A spring clamp presses a funnel's foot ring down at two opposite points. At each point this small piece passes the force on and stays flat while the clamp's lever tilts. Datum: the ring's axis and its top face.

1. The ring is 60 mm across. The funnel's wall rises from it at 24.5 mm radius and slopes outward at 29° to the axis.
2. The lever's side wall has its inner face at 33.2 mm from the axis, and its roof is 1.8 mm above the ring. The corner between them has a 2 mm radius.
3. The piece swivels on a rivet 2 mm below the ring's top, pointing at the axis. The rivet's 2.4 mm tail is spread to fix it here, and must not stand out towards the ring.
4. Each piece carries 22 N and needs about 5° of swivel each way.
5. Steam at 121 °C.
6. 4,000 a year.

The force has to land on top of the ring while the pivot sits beside it, so the section is an L. It fits within 6 by 8 mm, which lets me mill it from flat bar in two set-ups. The load is small, and anodised 6063-T6 is enough.

The upright leg is 2.5 mm thick and stands between ring and lever, with 0.5 mm to the ring and 0.2 mm to the wall. The lip reaches 3.5 mm in, so it covers 3 mm of the ring and stays off the funnel. It is 1.2 mm thick. Even with 22 N at its very end it bends at 22 × 3.5 / (12 × 1.2² / 6) = 27 MPa.

Above the lip 0.6 mm is left to the lever's roof. Over a 12 mm length that allows nearly 6° each way. A 1.6 mm bevel clears the lever's inside radius. The 2.5 mm rivet hole opens into a 3.5 mm recess on the ring's side, where the spread tail ends flush with the surface.

CAD program (CadQuery, mm):

```python
"""Rocker pad."""

from math import radians, tan
import cadquery as cq

DRILL_POINT = 118
RIVET_DROP = 2
RIVET_SINK_D = 3.5
RIVET_SINK_H = 0.6
PAD_L = 12
PAD_BAR = (6, 8)
PAD_T = 2.5
PAD_LIP = 1.2
PAD_BEVEL = 1.6
PAD_HOLE = 2.5
PAD_REACH, PAD_DROP = PAD_BAR[0] - PAD_T, PAD_BAR[1] - PAD_LIP


def turned(*corners):
    """A body of revolution about z, through corners (radius, z)."""
    return cq.Workplane("XZ").polyline(corners).close().revolve(360, (0, 0, 0), (0, 1, 0))


def point_depth(d, to):
    """How far a drill's cone runs while it narrows from d."""
    return (d - to) / 2 / tan(radians(DRILL_POINT / 2))


def pad_corners():
    """Section (y, z) from the corner that takes the foot ring's edge."""
    return [(0, 0), (0, -PAD_DROP), (PAD_T, -PAD_DROP), (PAD_T, PAD_LIP - PAD_BEVEL), (PAD_T - PAD_BEVEL, PAD_LIP), (-PAD_REACH, PAD_LIP), (-PAD_REACH, 0)]


def sink_corners(r):
    """The drilled recess that takes a rivet's upset end, from its mouth down to the radius r."""
    return [(RIVET_SINK_D / 2, 0), (RIVET_SINK_D / 2, RIVET_SINK_H), (r, RIVET_SINK_H + point_depth(RIVET_SINK_D, 2 * r))]


hole = turned((0, 0), *sink_corners(PAD_HOLE / 2), (PAD_HOLE / 2, PAD_T), (0, PAD_T))
pad = (
    cq.Workplane("YZ")
    .polyline(pad_corners())
    .close()
    .extrude(PAD_L / 2, both=True)
    .cut(hole.rotate((0, 0, 0), (1, 0, 0), -90).translate((0, 0, -RIVET_DROP)))
)

result = pad
```
